Wanted: the large wheel of the first gear stage in a robot's forearm drive.

It sits on a 12.02 mm shaft seat, against a shoulder that is the datum; the seat runs 24 mm back from there to a bearing. A 4 x 4 x 8 key stands 1.5 mm proud of the shaft. The motor's pinion has 14 teeth of module 0.8, profile shift +0.3, and spans 0 to 13 mm; its axis is 50.4 mm away. Behind it, from 13 mm on, comes the motor's 14 mm shaft. The stage must give 8:1.

Another gear turns 59 mm from our shaft. It is 48 mm across from 14 to 22 mm, and only 23 mm across from 3 to 14 mm. A bigger wheel passes 2 mm beyond the shoulder.

Peak torque is 16.3 N m, both ways, at up to 480 rpm in oil. Play should be about 0.02 mm; the pinion's teeth are 0.01 mm thin, and the motor is shifted in its seat to set the mesh. 1,500 a year.

The ratio asks for 112 teeth. With a shift of -0.3 they match the pinion at 50.4 mm, and the wheel is 90.7 mm across its tips.

The neighbour decides the shape. The toothed disc has to stay in the first 14 mm, where the other gear is only a 23 mm hub; there it passes with about 2 mm to spare. The motor's shaft would overlap the teeth by 2 mm, so it ends that room at 13 mm. So the disc is 12 mm wide, from the shoulder back, and a 24 mm hub carries on for 11 mm under the neighbour's teeth. Together they give 23 mm of bore, which keeps a disc this thin square on the shaft.

The bore is 12 mm on a 12.02 mm seat, a shrink fit, with a keyway along its whole length.

The tooth force is 16.3 / 0.0448 = 364 N. The steel is 16MnCr5, hobbed, carburised and ground on the flanks, mainly so that the small play lasts. The teeth are only 0.01 mm thin; with the pinion's 0.01 mm that makes the 0.02 mm of play.

The part in CadQuery (millimetres):

```python
"""Axis 4 first wheel. Its face on the shoulder is at z = 90; back from there is towards -z."""

import math
import cadquery as cq

SET_PLAY = 0.02

# teeth
module, count, shift, thinned = 0.8, 112, -0.3, SET_PLAY / 2
teeth_start, teeth_end = 78, 90
tip_d = module * (count + 2 + 2 * shift)

# blank
start, hub_d, bore, edge = 67, 24, 12, 0.3
length = teeth_end - start

# key
key_width, key_height, key_sunk = 4, 4, 2.5
keyway_top = bore / 2 - key_sunk + key_height + 0.2


def polar(radius, angle):
    return (radius * math.cos(math.radians(angle)), radius * math.sin(math.radians(angle)))


def flank(module, count, shift, backlash):
    """One side of an involute tooth gap that lies along x: its root, then three points up to beyond the tip."""
    pitch, angle = module * count / 2, math.radians(20)
    base, root, top = pitch * math.cos(angle), pitch + module * (shift - 1.25), pitch + module * (shift + 1.1)

    def half_gap(r):
        roll = math.acos(min(base / r, 1))
        return math.degrees((math.pi / 2 - 2 * shift * math.tan(angle) + backlash / module) / count - math.tan(angle) + angle + math.tan(roll) - roll)

    low = max(base, root + 0.1 * module)
    return [polar(r, half_gap(r)) for r in (root, low, (low + top) / 2, top)]


def tooth_gaps():
    """The gaps between spur teeth, the first tooth on +x."""
    root, low, middle, top = flank(module, count, shift, thinned)
    gap = (
        cq.Workplane("XY", origin=(0, 0, teeth_start))
        .moveTo(top[0], -top[1])
        .threePointArc((middle[0], -middle[1]), (low[0], -low[1]))
        .lineTo(root[0], -root[1])
        .lineTo(*root)
        .lineTo(*low)
        .threePointArc(middle, top)
        .close()
        .extrude(teeth_end - teeth_start)
        .val()
    )
    turns = [(k + 0.5) * 360 / count for k in range(count)]
    return cq.Compound.makeCompound([gap.moved(cq.Location((0, 0, 0), (0, 0, 1), turn)) for turn in turns])


hub = (
    cq.Workplane("XY", origin=(0, 0, start))
    .circle(hub_d / 2)
    .extrude(teeth_start - start)
    .faces("<Z")
    .edges()
    .chamfer(edge)
)
wheel = (
    cq.Workplane("XY", origin=(0, 0, teeth_start))
    .circle(tip_d / 2)
    .extrude(teeth_end - teeth_start)
    .edges("%CIRCLE")
    .chamfer(edge)
)
bore_tool = cq.Workplane("XY", origin=(0, 0, start)).circle(bore / 2).extrude(length)
part = wheel.union(hub).cut(bore_tool)
part = part.edges(cq.selectors.RadiusNthSelector(0)).chamfer(edge)

keyway = cq.Workplane("XY", origin=(0, 0, start)).box(
    keyway_top, key_width, length, centered=(False, True, False)
)

result = part.cut(keyway).cut(cq.Workplane(obj=tooth_gaps()))
```
